- Joins a crossbar to the leg under its end. Two legs and the crossbar form a moving bridge that carries a slot die over a coating bed.
- Datum: middle of the leg's top face. This face is 20 mm along the travel and 10 mm across it, with two M3 threads, 8 mm deep, at ±6 mm along the travel.
- The crossbar's end face stands 15 mm inward of the datum. It is 20 mm wide and reaches from 1 to 24 mm up. On its centreline are an M5 thread, 12 mm deep, 14 mm up, and a reamed hole for a 4 mm pin, 6.5 mm deep, 6 mm up.
- The crossbar's angle about its own length sets the die upright and must not slip.
- If the die is blocked, the drive pushes with 140 N along the travel, up to 5 mm below the datum. Both ends share this.
- Fume hood, solvent splashes.
- 300 a year; one shape serves either end.

A solid block bridges the 10 mm between the leg's inner face and the crossbar. It measures 20 mm along the travel, 20 mm across and 24 mm high, so it ends flush with the leg's outer face and the crossbar's top. It is milled from 6061, which stands solvent splashes.

- **To the leg:** two 3.4 mm holes run down through the full height for M3 screws.
- **To the crossbar:** a 5.5 mm hole for one M5 screw passes between them, with 1.5 mm of metal left on each side.
- **Angle:** one screw alone would hold the crossbar's angle only by friction. A 4 mm pin, pressed 6 mm deep and 8 mm below the screw, fixes it. Half of 140 N acts 19 mm below the screw, so the pin takes 70 x 19 / 8 = 166 N. On 4 x 6 mm of aluminium that is 7 MPa.

The block is symmetrical along the travel, so it fits both legs.

CAD program (build123d, mm):

```python
"""Bar end."""

from build123d import *

UP = (0, 0, 1)
DOWN = (0, 0, -1)
RIGHT = (1, 0, 0)
FRONT = (0, -1, 0)
BACK = (0, 1, 0)
ABOVE = (Align.CENTER, Align.CENTER, Align.MIN)
CLEAR = {3: 3.4, 4: 4.5, 5: 5.5, 6: 6.6}
LEAD_IN = 0.5
PIN_TIGHT = 0.02
LEG_L = 20
LEG_T = 10
BAR_END_W = 20
BAR_END_H = 24
BAR_END_SCREWS = (-6, 6)
BAR_PIVOT_Z = 14
LOCATING_PIN, BAR_PIN_Z = (4, 12), 6


def facing(at, way):
    """A place whose z points along way; on an upright face its y points up."""
    return Plane(at, RIGHT if way in (UP, DOWN) else Vector(UP).cross(Vector(way)), way).location


def block(x, y, z, mode=Mode.ADD):
    """A box; each size is a width about zero, or a pair of ends."""
    spans = [span if isinstance(span, tuple) else (-span / 2, span / 2) for span in (x, y, z)]
    with Locations(tuple((low + high) / 2 for low, high in spans)):
        Box(*(high - low for low, high in spans), mode=mode)


def drill(places, way, d, depth):
    with Locations(*[facing(at, way) for at in places]):
        Cylinder(d / 2, depth, align=ABOVE, mode=Mode.SUBTRACT)


def pin_seats(places, way, tight):
    """Reamed holes for locating pins, which stay in the tight ones."""
    d, length = LOCATING_PIN
    drill(places, way, *((d - PIN_TIGHT, length / 2) if tight else (d + PIN_TIGHT, length / 2 + LEAD_IN)))


with BuildPart() as end:
    block(LEG_L, (-LEG_T / 2, BAR_END_W - LEG_T / 2), (0, BAR_END_H))
    drill([(x, 0) for x in BAR_END_SCREWS], UP, CLEAR[3], BAR_END_H)
    drill([(0, -LEG_T / 2, BAR_PIVOT_Z)], BACK, CLEAR[5], BAR_END_W)
    pin_seats([(0, BAR_END_W - LEG_T / 2, BAR_PIN_Z)], FRONT, tight=True)

result = end.part
```
